Design the insulation round the wall of a small cylindrical oven, 1,500 a year. Heights are from the top of the housing's lower skirt.

The oven's wall with its heater is 65.6 mm across, at 80 °C. The housing's bore is 77 mm. Above and below, skirts of 72.7 mm bore leave a height of 47.5 mm between them.

At 0° a bundle of leads about 10 mm wide rises along the wall from the heater's upper edge, at 25.5. Beside it two small sensors, up to 2.4 mm thick, are stuck to the wall and should be covered. At 180° an earthing spring 6 mm wide comes down from above to 33.5 and must reach the housing's bore.

The wall may lose 6 W with 65 K across the insulation. It goes on after the oven is closed.

A strip of melamine foam, wound round the closed oven, needs no access from the end. It is cut flat with a steel-rule die and is soft enough to give over the sensors.

At 5 mm thick it is 75.6 mm across when wound, 0.7 mm a side inside the housing. It is 46.5 mm high, with 0.5 mm to each skirt. The wall loses 2π × 0.038 × 0.0465 / ln(75.6/65.6) × 65 = 5.1 W.

The strip covers 358°, so its ends nearly meet. The seam lies at 180°, where both ends are notched to form a window 14° wide and 14 mm deep for the earthing spring. Opposite it, a window 18° wide runs 21.5 mm down from the top edge to the heater's edge, for the leads. Both are open at the top, so nothing has to be threaded through.

CAD program (FreeCAD, mm):

```python
"""Foam wrap, drawn as wound. Its lower edge is at z = 0, which is 0.5 above the top of the housing's lower skirt.
The constants ending in _Z count from a level 60.5 below the top of that skirt."""

import FreeCAD as App
import Part
from FreeCAD import Vector

BODY_D = 80
BASE_Z = 49
BASE_T = 3
SLEEVE_Z = BASE_Z + BASE_T
SEAT_L = 9
FOAM_T = 5
CAN_D = 65
HEATER_Z = 62
HEATER_H = 24
HEATER_T = 0.3
LEAD_ARC = 18
WRAP_Z, WRAP_H, WRAP_ARC = SLEEVE_Z + SEAT_L, 46.5, 358
WINDOWS = [(0, LEAD_ARC, WRAP_Z + WRAP_H - HEATER_Z - HEATER_H), (180, 14, 14)]  # in the wrap, for leads and earth leaf: angle, arc, height


def ring(outer, bore, height, angle, arc, z=0):
    """Piece of a ring, its arc centred on angle."""
    base = Vector(0, 0, z)
    axis = Vector(0, 0, 1)
    sector = Part.makeCylinder(outer / 2, height, base, axis, arc)
    sector = sector.cut(Part.makeCylinder(bore / 2, height, base))
    return sector.rotated(Vector(0, 0, 0), axis, angle - arc / 2)


bore = CAN_D + 2 * HEATER_T
wrap = ring(bore + 2 * FOAM_T, bore, WRAP_H, 0, WRAP_ARC)
for angle, arc, height in WINDOWS:
    wrap = wrap.cut(ring(BODY_D, CAN_D, height, angle, arc, WRAP_H - height))

result = wrap.removeSplitter()
Part.show(result)
```
